Design the seat piece that goes between a wind turbine's blade, a rolled aluminium sheet 1.2 mm thick, and the end of the cast aluminium arm that holds its outer edge; 16,000 are needed a year, and one design must serve four heights on the blade. The arm ends in a flat round seat of 24 mm with an M6 stud square to its centre, and from there the sheet's inside lies 2.2 mm out, square to the stud within 0.5°, straight along its height and hollow across, with a radius between about 210 and 340 mm depending on the place. A nut outside the sheet clamps the joint, which carries about 200 N in any direction when the rotor overspeeds, in rain and frost, from −20 to +40 °C.

One shape has to suit four slightly different places, so I let a layer of glue take up the differences. The piece is 2 mm thick at its middle, which leaves 0.2 mm for that layer. A lean of 0.5° puts its ends, 19 mm from the stud, only 0.17 mm out.

The face is curved to 220 mm; against the flattest sheet its long edges stand about 0.2 mm further off. It doesn't lean: the sheet is 0.5° off square only at the lowest arm, and the glue takes that up. So both ends are alike, and either may go up.

The sheet is nearly flat here, so the outline can be almost round: 34 mm across and 38 mm high. It reaches 5 to 7 mm past the arm's seat, so the thin sheet doesn't bend over that rim. The bond has about 960 mm² and carries 200 / 960 = 0.21 MPa.

At 16,000 a year I die cast it in A380. Outline and hole have 10° of draft toward the face, so it leaves the die freely.

The part in OpenSCAD (millimetres):

```openscad
// Tip saddle.

$fn = 96;

wide = 34;
long = 38;
radius = 220;  // of the face that follows the blade
saddle_t = 2;
SADDLE_DRAFT = 10;
SADDLE_HOLE_D = 7;

high = 2 * saddle_t;
eps = 0.01;

module drafted_slot() {
    hull()
        for (side = [-1, 1])
            translate([0, side * (long - wide) / 2, 0])
                cylinder(h = high, r1 = wide / 2, r2 = wide / 2 - high * tan(SADDLE_DRAFT));
}

module blade_face() {
    translate([0, 0, saddle_t - radius])
        rotate([90, 0, 0])
            cylinder(h = 2 * long, r = radius, center = true, $fn = 720);
}

module hole() {
    translate([0, 0, -eps])
        cylinder(h = high + eps,
                 r1 = SADDLE_HOLE_D / 2 - eps * tan(SADDLE_DRAFT),
                 r2 = SADDLE_HOLE_D / 2 + high * tan(SADDLE_DRAFT));
}

difference() {
    intersection() {
        drafted_slot();
        blade_face();
    }
    hole();
}
```
